A thumb knob sets the volume of a hand pipette, and is pressed to start each stroke. It sits on the inner shaft of a concentric encoder, in the middle of a larger dial.

Take the start of the shaft's flat as height 0. The shaft is 3.5 mm across; the flat lies 1.17 mm from its centre and runs up to 4.7, where the shaft ends. The dial round it has a well 12 mm across, with its floor at −1.0 and its rim at +0.4. The dial turns separately, so the two must never touch.

Turning takes 12 N mm a click, 24° each. Pressing takes 3.5 N over 0.5 mm, hundreds of times a day. The knob must not work loose or rock. It has to be found by touch, in gloves, and is wiped with ethanol. We build 6,000 pipettes a year, with one knob each.

The well decides the width: 11.2 mm leaves 0.4 mm all round. The knob's underside is at height 0, so it still clears the floor by 0.5 mm when pressed. It stands 6.2 mm high, 5.8 mm of it above the dial's rim. Eight shallow flutes give the thumb hold, and the top edge is rounded by 0.8 mm because it is pressed so often.

ABS is stiff enough, takes a good surface and moulds in a simple two-part tool. The socket has 0.05 mm of play round the shaft, except at three ribs, one of them on the flat. These are 0.05 mm tight and crush as the knob is pushed on, so it sits firmly whatever the shaft's tolerance.

The socket takes the full 4.7 mm of flat and leaves a 1.5 mm top. A ring-shaped groove, 2.2 mm deep, thins the thick foot round it. The gate is on the lower rim, inside the well.

The model, in CadQuery:

```python
"""Parameter knob."""

import math
import cadquery as cq

KNOB_H = 6.2
KNOB_D = 11.2
KNOB_TOP_D = 9.2
KNOB_FLUTES = 8
INNER_SHAFT_D = 3.5


def turned(*points):
    """A solid of revolution about Z, from (radius, z) points."""
    return cq.Workplane("XZ").polyline(points).close().revolve(360, (0, 0, 0), (0, 1, 0))


def flatted(d, z0, z1):
    """A shaft with a flat, or its socket."""
    beyond_flat = cq.Workplane("XY", origin=(d / 3, 0, z0)).box(
        d, 2 * d, z1 - z0, centered=(False, True, False)
    )
    return cq.Workplane("XY", origin=(0, 0, z0)).circle(d / 2).extrude(z1 - z0).cut(beyond_flat)


def fluted_cap(d, top_d, height, flutes, flute_r, depth):
    lean = math.degrees(math.atan((d - top_d) / 2 / height))
    cap = (
        turned((0, 0), (d / 2, 0), (top_d / 2, height), (0, height))
        .edges(">Z")
        .fillet(0.8)
    )
    flute = (
        cq.Workplane("XY")
        .cylinder(2 * height, flute_r)
        .rotate((0, 0, 0), (0, 1, 0), -lean - 2)
        .translate((0, 0, height / 2))
        .val()
    )
    cutters = (
        cq.Workplane("XY")
        .polarArray((d + top_d) / 4 + flute_r - depth, 90 + 180 / flutes, 360, flutes)
        .eachpoint(lambda loc: flute.moved(loc))
    )
    return cap.cut(cutters)


def ribbed_socket(d, z0, z1):
    """Takes a flatted shaft on three crush ribs"""
    socket = flatted(d + 0.1, z0, z1)
    for angle, reach in ((0, d / 3), (120, d / 2), (240, d / 2)):
        rib = (
            cq.Workplane("XY", origin=(0, 0, z0))
            .center(reach + 0.55, 0)
            .circle(0.6)
            .extrude(z1 - z0)
            .rotate((0, 0, 0), (0, 0, 1), angle)
        )
        socket = socket.cut(rib)
    return socket


result = (
    fluted_cap(KNOB_D, KNOB_TOP_D, KNOB_H, KNOB_FLUTES, 1.2, 0.25)
    .cut(ribbed_socket(INNER_SHAFT_D, 0, KNOB_H - 1.5))
    .cut(turned((2.9, 0), (4.3, 0), (4, 2.2), (3, 2.2)))
)
```
